- Carries oil between a valve bank and the motor that swings a turret; one line for each direction, the second 48 mm above the first at both ends.
- Datum: the pipe's end at the valve. It leaves there along +Y.
- The other end is at X -153, Y -112, Z -140 mm, and also opens toward +Y.
- Both fittings take a tube of 22.2 mm outside diameter and need 20 mm of straight tube.
- Room: a steel bracket stands at Y = 163 mm. A hose with crimped ends needs about 170 mm from fitting to the middle of its bend.
- Oil: 39 L/min, up to 250 bar, reversing often.
- Both ends are fixed to the same turret and don't move against each other.
- The bending tool for this tube has a 75 mm radius.
- 80 a year.

A hose would run into the bracket, and nothing here moves, so a rigid pipe does the job. Seamless S235 tube with a 2.5 mm wall has a 17.2 mm bore: 39 L/min flows at 2.8 m/s, and 250 bar makes a hoop stress of 25 x 17.2 / (2 x 2.5) = 86 MPa.

Both ends open the same way, so the pipe is a U that lies in one plane, with two 90 degree bends of 75 mm radius. It needs no twist between bends. The legs are 127 and 239 mm long to their corners. After the bends, 52 and 164 mm stay straight, more than the fittings need.

The crown's outside lies at Y = 138 mm, which leaves 25 mm to the bracket. The second pipe is identical, as valve and motor have the same port spacing.

The model, in CadQuery:

```python
"""Slew pipe. The origin is the middle of the valve bank's underside; the pipe's end at the valve, the brief's datum, lies at (-81, 128, 34)."""

import cadquery as cq

T32 = 31.75
T38 = 38.1
FACING = 4
BASE_T = T32 - FACING
DRUM_H = 140
SEAT_T = T38 - FACING
RING_H = 80
RING_STEP = 10
MODULE = 10
RING_TEETH = 58
PINION_TEETH = 12
SEAT_TOP = BASE_T + DRUM_H + SEAT_T
DRIVE_X = MODULE * (RING_TEETH - PINION_TEETH) / 2
DISC_UNDER = SEAT_TOP + RING_STEP + RING_H
SHELF_TOP = 840
SHELF_X = 600
DRIVE_SEAT_H = 60
MOTOR_FROM = 340
MOTOR_PORTS = [cq.Plane((110, 0, MOTOR_FROM + z), xDir=(0, 1, 0), normal=(1, 0, 0)) for z in (42, 90)]
PIPE_D = 22.225
PIPE_T = 2.5
PIPE_BEND = 75
ELBOW_RISE = 26
FITTING_BODY = 28
SLEW_PIPE_Y = 255
SECTIONS = 5
SECTION_W = 56
VALVE_L = 110
SECTION_YS = [SECTION_W * (k - (SECTIONS - 1) / 2) for k in range(SECTIONS)]
FRONT_PORTS = [cq.Plane((-VALVE_L / 2, y, z), xDir=(0, y, 0), normal=(-1, 0, 0)) for y in (SECTION_YS[0], SECTION_YS[-1]) for z in (34, 82)]


def pipe_seat(port):
    """Where a pipe ends in the elbow fitting on a port."""
    return port.toWorldCoords((FITTING_BODY / 2 + 2, 0, ELBOW_RISE))


# From the valve's last section to the slew motor.
valve = pipe_seat(FRONT_PORTS[2])
motor = pipe_seat(MOTOR_PORTS[0]) + cq.Vector(DRIVE_X - SHELF_X, 0, DISC_UNDER + DRIVE_SEAT_H - SHELF_TOP)

d = PIPE_D
wall = PIPE_T
radius = PIPE_BEND

# The pipe is a flat U: out along Y, across to the motor, and back along Y.
across = cq.Vector(motor.x - valve.x, 0, motor.z - valve.z)
run = across.Length
out = SLEW_PIPE_Y - valve.y
bend_plane = cq.Plane(valve, xDir=across, normal=across.cross(cq.Vector(0, 1, 0)))

path = (
    cq.Workplane(bend_plane)
    .moveTo(0, 0)
    .lineTo(0, out - radius)
    .tangentArcPoint((radius, out), relative=False)
    .lineTo(run - radius, out)
    .tangentArcPoint((run, out - radius), relative=False)
    .lineTo(run, motor.y - valve.y)
)

result = (
    cq.Workplane("XZ", origin=valve.toTuple())
    .circle(d / 2)
    .circle(d / 2 - wall)
    .sweep(path)
)
```
